A 30 mm tow pin slides 50 mm up and down in this part, then takes a cart's pull sideways.

Heights are from the top face of the plate that carries it.
- Plate: 8 mm thick, 46 mm bore, four M6 threads on a 60 mm circle at 45°.
- Second support, the bridge: a 44 mm bore from 45 to 57 mm below. Its side screws clamp it only after this part has centred it.
- Pin: shock of 2 kN, from any side, 85 mm above.
- Two bought bushes guide the pin: 34 mm outside, 20 long, pressed in.
- A wiper, 36 mm outside and 4 high, must keep dust from the bushes.
- The pin's carriage rises to 63 mm below and must not touch in normal use, though it may strike here if its buffers fail.
- Deck opening above: 84 mm. The part must come out upward for service.
- Quantity: 500 a year.

The pin must not bind, so both bushes share one 34 mm bore, turned in the same chucking as the outer seats. They sit as far apart as the room allows, 46 mm between centres. The shock then loads the lower bush with 2,000 x 89 / 46 = 3.9 kN and the upper one with 5.9 kN, each beside a supporting plate.

C45 bar suits this stressed, turned shape. The barrel is 60 mm long, which keeps it 3 mm off the raised carriage. It is 44 mm in diameter below a 46 mm spigot, so it passes the upper bore freely. Both seats have 0.05 mm of play, and the wall is 5 mm.

The head is 74 mm across, which leaves 1.5 mm outside the 11 mm counterbores, below the rim's chamfer. At 13 mm thick it hides the M6 heads and has room for the wiper, 3 mm below the face.

The model, in FreeCAD:

```python
"""Guide flange. z = 0 is the face that lies on the top plate."""

import math
import FreeCAD as App
import Part
from FreeCAD import Vector

CLEAR = {3: 3.4, 4: 4.5, 5: 5.5, 6: 6.6}
EDGE = 0.4  # broken edges
LEAD_IN = 0.5
BOX_H = 130
FLANGE_D, FLANGE_T, FLANGE_CHAMFER, FLANGE_UNDERCUT, FLANGE_PCD = 74, 13, 0.8, 1.5, 60
FLANGE_CBORE_D, FLANGE_CBORE_DEPTH = 11, 6.5
WIPER_D, WIPER_SUNK = 36, 3
WIPER_H = 4
SPIGOT_D, SPIGOT_L, BARREL_D, BARREL_TAPER, PILOT_PLAY = 46, 10, 44, 2, 0.05  # pilots in the top plate and in the bridge
BUSH_D = 34
BUSH_TOP = FLANGE_T - WIPER_SUNK - WIPER_H
BRIDGE_Z = 79
BRIDGE_T = 12
BRIDGE_UNDER = BRIDGE_Z - BRIDGE_T / 2
BUFFER_T = 6
BUFFER_Z = BRIDGE_UNDER - BUFFER_T
BACKSTOP = 3
BARREL_L = BOX_H - BUFFER_Z - BACKSTOP


def polar(radius, angle):
    return radius * math.cos(math.radians(angle)), radius * math.sin(math.radians(angle))


def corners(circle):
    """Four places on a bolt circle, at 45 degrees to the axes."""
    return [polar(circle / 2, 45 + 90 * k) for k in range(4)]


def turned(profile):
    """A round body from its half section, as (diameter, z)."""
    points = [Vector(d / 2, 0, z) for d, z in profile]
    face = Part.Face(Part.makePolygon(points + points[:1]))
    return face.revolve(Vector(0, 0, 0), Vector(0, 0, 1), 360)


spigot, barrel = SPIGOT_D - PILOT_PLAY, BARREL_D - PILOT_PLAY
flange = turned([
    (BUSH_D, -BARREL_L + LEAD_IN),
    (BUSH_D + 2 * LEAD_IN, -BARREL_L),
    (barrel - 2 * LEAD_IN, -BARREL_L),
    (barrel, -BARREL_L + LEAD_IN),
    (barrel, -SPIGOT_L - BARREL_TAPER),
    (spigot, -SPIGOT_L),
    (spigot, 0),
    (FLANGE_D - 2 * FLANGE_UNDERCUT, 0),
    (FLANGE_D, FLANGE_UNDERCUT),
    (FLANGE_D, FLANGE_T - FLANGE_CHAMFER),
    (FLANGE_D - 2 * FLANGE_CHAMFER, FLANGE_T),
    (WIPER_D + 2 * EDGE, FLANGE_T),
    (WIPER_D, FLANGE_T - EDGE),
    (WIPER_D, BUSH_TOP),
    (BUSH_D + 2 * EDGE, BUSH_TOP),
    (BUSH_D, BUSH_TOP - EDGE),
])
for x, y in corners(FLANGE_PCD):
    flange = flange.cut(Part.makeCylinder(CLEAR[6] / 2, FLANGE_T + 2, Vector(x, y, -1)))
    flange = flange.cut(Part.makeCylinder(FLANGE_CBORE_D / 2, FLANGE_CBORE_DEPTH + 1, Vector(x, y, FLANGE_T - FLANGE_CBORE_DEPTH)))

result = flange
Part.show(result)
```
